At one end of a printer's moving beam, a stepper motor drives the belt that pulls the print head. Design its mount. Datum: the beam's top face, on its centreline, below the motor's axis; x runs along the beam.

- Beam: 40 mm wide, with M3 threads at x ±16, 11 mm in front of the centreline. It ends at x +23.
- Motor: NEMA 17, 0.28 kg, lying behind, its face 12 mm behind the centreline and its axis 27.5 mm up. Four M3 on a 31 mm square, pilot 22 × 2.
- Pulley: centred over the beam, flanges 18 mm in diameter, reaching 6.35 mm behind the centreline.
- Head stop: a 5.5 mm hexagon post strikes the mount at x −22, 9.5 mm behind the centreline and 16 mm up, with up to 55 N.
- Belt pull: 55 N along x.
- It moves with the beam, so weight counts. 400 a year.

A level face for the beam and an upright one for the motor make an angle, and stock angle of 50 × 30 × 5 mm in 6063-T6 has both. Sawing a 44 mm length and drilling seven holes is the whole job.

The 5 mm wall fits the gap: between the pulley's flange at 6.35 mm and the motor's face at 12 mm there are 5.65 mm. The 50 mm leg stands upright, because the upper motor screws lie 43 mm above the beam. The 30 mm leg reaches forwards under the pulley to the beam's two screws.

The 44 mm length covers the motor's width and puts the end face at x −22, where the stop post strikes the upright leg end-on, in its stiff direction.

Belt pull tips the mount with 55 N × 27.5 mm = 1.5 N·m. Over 38 mm from the far screw to the edge, that is about 40 N, little for an M3.

CAD program (CadQuery, mm):

```python
"""Motor angle."""

import math
import cadquery as cq

TOP = 342
BLOCK_H = 13
MOTOR_HOLES = 31
MOTOR_PILOT = 22
HTD3 = {"pitch": 3, "teeth": 16, "back": 0.85}
BELT_R = HTD3["pitch"] * HTD3["teeth"] / (2 * math.pi)
BELT_BACK = BELT_R + HTD3["back"]
BEAM_Z = TOP + BLOCK_H
BEAM_H = 15
BEAM_TOP = BEAM_Z + BEAM_H
CARRIAGE_Z = BEAM_TOP + BLOCK_H
CARRIAGE_T = 6
CARRIAGE_W = 44
X_BELT_Z = CARRIAGE_Z + CARRIAGE_T + BELT_BACK
ANGLE_T, ANGLE_FACE, ANGLE_SCREWS = 5, 12, [(-16, -11), (16, -11)]
ANGLE_LEGS = (30, 50)
MOTOR_CORNERS = [(i * MOTOR_HOLES / 2, j * MOTOR_HOLES / 2) for i, j in ((-1, -1), (1, 1), (1, -1), (-1, 1))]
CLEAR = {2: 2.4, 2.5: 2.9, 3: 3.4, 4: 4.5, 5: 5.5, 6: 6.6}  # ISO 273 medium

X_AXLE_Z = X_BELT_Z - BEAM_TOP

angle_section = [
    (ANGLE_FACE - ANGLE_LEGS[0], 0),
    (ANGLE_FACE, 0),
    (ANGLE_FACE, ANGLE_LEGS[1]),
    (ANGLE_FACE - ANGLE_T, ANGLE_LEGS[1]),
    (ANGLE_FACE - ANGLE_T, ANGLE_T),
    (ANGLE_FACE - ANGLE_LEGS[0], ANGLE_T),
]
motor_face = cq.Workplane("XZ", origin=(0, ANGLE_FACE, X_AXLE_Z))

angle = cq.Workplane("YZ").polyline(angle_section).close().extrude(CARRIAGE_W / 2, both=True)

# Motor pilot with its lead-in
angle = angle.copyWorkplane(motor_face).circle((MOTOR_PILOT + 0.1) / 2).cutBlind(ANGLE_T)
angle = angle.faces(">Y").edges("%CIRCLE").chamfer((0.9 - 0.1) / 2)

# Motor screws and carriage screws
angle = angle.copyWorkplane(motor_face).pushPoints(MOTOR_CORNERS).circle(CLEAR[3] / 2).cutBlind(ANGLE_T)
angle = (
    angle.copyWorkplane(cq.Workplane("XY"))
    .pushPoints(ANGLE_SCREWS)
    .circle(CLEAR[3] / 2)
    .cutBlind(ANGLE_T)
)

result = angle
```
